The user turns this screw by hand to set how thick a seam a pair of locking pliers grips. The toggle then pushes on its end with 6.2 kN.

Positions are along the screw's axis, from the main pivot, x rearward:
- collar with an M10 × 1.5 thread from x = 122 to 146, 16 mm across at its rear end;
- in front of the thread, a plain 11 mm bore;
- a link's round tail, 6.8 mm radius and 4.76 mm thick, which turns against the screw's end at x = 104.8 in the basic setting.

From there the screw travels 4.5 mm in and 16.5 mm out. The setting must not creep under load. Fingers, often wet or gloved, must be able to turn it when the tool is open.

A year's need is 8,000.

At 8,000 a year this is a headed part: 23MnB4 wire, cold headed, with a rolled thread, then hardened and nickel plated. Thrust puts 6,200 / 58 = 107 MPa on the thread's stress area. The 3° lead angle is self-locking, so the setting stays.

It measures 50.7 mm from tip to knob. At the innermost setting the knob still stands 5 mm clear of the collar.

The tip is flat, so the link's round tail can turn on it without shifting the setting. It is 7.5 mm across, smaller than the thread's core, and a short cone leads up to the thread.

The knob is 16 mm across and 7.5 mm long, with 30 straight ribs for wet fingers, hobbed along the axis. Under it a 2.5 mm neck stays at 9.0 mm, the diameter from which the thread is rolled, so no undercut is needed.

The part in FreeCAD (millimetres):

```python
"""Adjusting screw. z runs rearward from its tip, which is at x = 104.8 in the basic setting."""

import math
import FreeCAD as App
import Part
from FreeCAD import Vector

TAIL = (98, 0)
GRIP_W = 17.5
FIXED_T = 1.9
LINK_PLAY = 0.05
TAIL_R = GRIP_W / 2 - FIXED_T - LINK_PLAY
THREAD_D, PITCH = 10, 1.5
KNOB_X, KNOB_L, KNOB_R, NECK_L = 155.5, 7.5, 1.5, 2.5
RIBS, RIB_MODULE, RIB_ANGLE = 30, 0.5, 25  # the knob's straight knurl has a serration's form
TIP_D, TIP_L, TIP_CONE, TIP_CHAMFER = 7.5, 3, 2, 0.5
TIP = (TAIL[0] + TAIL_R, TAIL[1])
KNOB_D, NECK_D, SCREW_L = RIB_MODULE * (RIBS + 2), THREAD_D - 0.65 * PITCH, KNOB_X - TIP[0]

AXIS = Vector(0, 0, 1)

knob = Part.makeCylinder(KNOB_D / 2, KNOB_L, Vector(0, 0, SCREW_L))
knob = knob.makeFillet(KNOB_R, [e for e in knob.Edges if isinstance(e.Curve, Part.Circle)])

points = [Vector(RIBS * RIB_MODULE / 2 + depth,
                 way * (math.pi * RIB_MODULE / 4 + depth * math.tan(math.radians(RIB_ANGLE))),
                 SCREW_L)
          for depth, way in ((-1.25 * RIB_MODULE, -1), (2 * RIB_MODULE, -1), (2 * RIB_MODULE, 1), (-1.25 * RIB_MODULE, 1))]
groove = Part.Face(Part.makePolygon(points + points[:1])).extrude(Vector(0, 0, KNOB_L))
grooves = [groove.rotated(Vector(), AXIS, i * 360 / RIBS) for i in range(RIBS)]

# half a pitch of turn puts a rib, not a groove, on the x axis
knob = knob.cut(grooves).rotated(Vector(), AXIS, 180 / RIBS)

profile = [Vector(r, 0, z) for r, z in (
    (0, 0), (TIP_D / 2 - TIP_CHAMFER, 0), (TIP_D / 2, TIP_CHAMFER), (TIP_D / 2, TIP_L), (THREAD_D / 2, TIP_L + TIP_CONE), (THREAD_D / 2, SCREW_L - NECK_L),
    (NECK_D / 2, SCREW_L - NECK_L), (NECK_D / 2, SCREW_L), (0, SCREW_L))]
shank = Part.Face(Part.makePolygon(profile + profile[:1])).revolve(Vector(), AXIS, 360)

result = knob.fuse(shank)
Part.show(result)
```
